We need the outer plate of a leg bracket for a demolition robot, one at each end of the machine and 300 a year. All positions are from the midpoint between the leg pivots, across and up. Pivot tubes of 56 mm pass through at (±150, 0), and 30 mm cylinder pins at (±130, 106), each pin pushing with up to 78 kN that this plate shares equally with a rear plate. A slit cone sleeve holds each pin's end and fills the 30 mm hole over its outer 10 mm. At the rear end only, leg guards hinge on M10 screws at (±68, 164). Behind the plate, four M16 screws with 24 mm heads at (±30, 16) and (±30, 82) hold the bracket to the hull and must be reached from outside. A lid keeps rubble out, with M6 screws at (±45, −12) and (0, 116).

Each cylinder pin puts 39 kN on this plate. The plate is 12 mm thick and the pin's sleeve bears on 10 mm of that, with 39 kN / (30 × 10) = 130 MPa, which suits S355. The plate is laser-cut; the pin holes are then reamed and the M6 and M10 holes tapped.

A window 94 mm wide and 102 mm high opens the way to the hull screws. Their heads cover ±42 mm across and 4 to 94 mm up, so they clear its edges by 4 mm or more. Its corners are rounded by 10 and 16 mm.

The outline follows the holes: 42 mm radius round each pivot, which leaves 14 mm of steel beside the tube, and two ears of 16 mm radius for the guard hinges. The front end doesn't use the ears, but one plate for both ends saves a second part.

The model, in FreeCAD:

```python
"""Bracket face: x across, y up from the ground, which lies 172 mm below the midpoint between the leg pivots."""

import math
import FreeCAD as App
import Part
from FreeCAD import Vector

EYE = "eye"
SMALL_PIN = 30
SMALL_TUBE = 56
WELD_GAP = 0.4
LEG_PIVOT = (150, 172)
LEG_RAM_PIN = (130, 278)
GUARD_HINGE = (68, 336)
BRACKET_T = 12
BRACKET_HALF = [(62, 144, 6), (67, 114, 6), (128, 114, 30), (*LEG_PIVOT, 42, EYE), (160, 226, 20), (166, 302, 22),
                (107, 318, 15), (*GUARD_HINGE, 16, EYE), (24, 318, 10)]
BRACKET_WINDOW_HALF = [(47, 172, 10), (47, 274, 16)]
BRACKET_COVER_SCREWS = [(-45, 160), (45, 160), (0, 288)]


def polar(radius, angle, centre=(0, 0)):
    return centre[0] + radius * math.cos(math.radians(angle)), centre[1] + radius * math.sin(math.radians(angle))


def bearing(a, b):
    return math.degrees(math.atan2(b[1] - a[1], b[0] - a[0]))


def flipped(nodes):
    return [(-n[0], *n[1:]) for n in reversed(nodes)]


def whole(half):
    return half + flipped(half)


def outline(nodes):
    """The face inside a chain of straight lines and tangent arcs."""
    runs, arcs = [], []
    for a, b in zip(nodes, nodes[1:] + nodes[:1]):
        ra, rb = (n[2] if EYE in n else 0 for n in (a, b))
        way = bearing(a, b) + math.degrees(math.asin((ra - rb) / math.dist(a[:2], b[:2])))
        runs.append(way)
    for node, before, after in zip(nodes, runs[-1:] + runs, runs):
        radius, turn = node[2] if len(node) > 2 else 0, (after - before + 180) % 360 - 180
        if EYE in node:
            centre, turn, side = node, turn % 360, 90
        else:
            side = math.copysign(90, turn)
            centre = polar(radius / math.cos(math.radians(turn / 2)), before + turn / 2 + side, node)
        arcs.append([polar(radius, before + turn * k - side, centre) for k in (0, 0.5, 1)])
    edges = []
    for arc, following, way in zip(arcs, arcs[1:] + arcs[:1], runs):
        assert abs((bearing(arc[2], following[0]) - way + 180) % 360 - 180) < 1, f"no room for the radius at {arc[1]}"
        if math.dist(arc[0], arc[2]) > 1e-6:
            edges.append(Part.Arc(*[Vector(x, y, 0) for x, y in arc]).toShape())
        edges.append(Part.LineSegment(Vector(*arc[2], 0), Vector(*following[0], 0)).toShape())
    return Part.Face(Part.Wire(edges))


def holes(diameter, points, depth):
    """Cylinders that cut round holes up from the ground plane of the sketch."""
    return [Part.makeCylinder(diameter / 2, depth, Vector(x, y, 0)) for x, y in points]


def plate(nodes, thickness, bores=(), windows=()):
    """A flat piece: its outline, holes as (diameter, places), and windows."""
    up = Vector(0, 0, thickness)
    cuts = []
    for diameter, places in bores:
        cuts += holes(diameter, places, thickness)
    for window in windows:
        cuts.append(outline(window).extrude(up))
    return outline(nodes).extrude(up).cut(cuts)


bores = [(6, BRACKET_COVER_SCREWS)]
windows = [whole(BRACKET_WINDOW_HALF)]

pins = [(SMALL_TUBE + WELD_GAP, whole([LEG_PIVOT])), (SMALL_PIN, whole([LEG_RAM_PIN])), (10, whole([GUARD_HINGE]))]

result = plate(whole(BRACKET_HALF), BRACKET_T, pins + bores, windows)
Part.show(result)
```
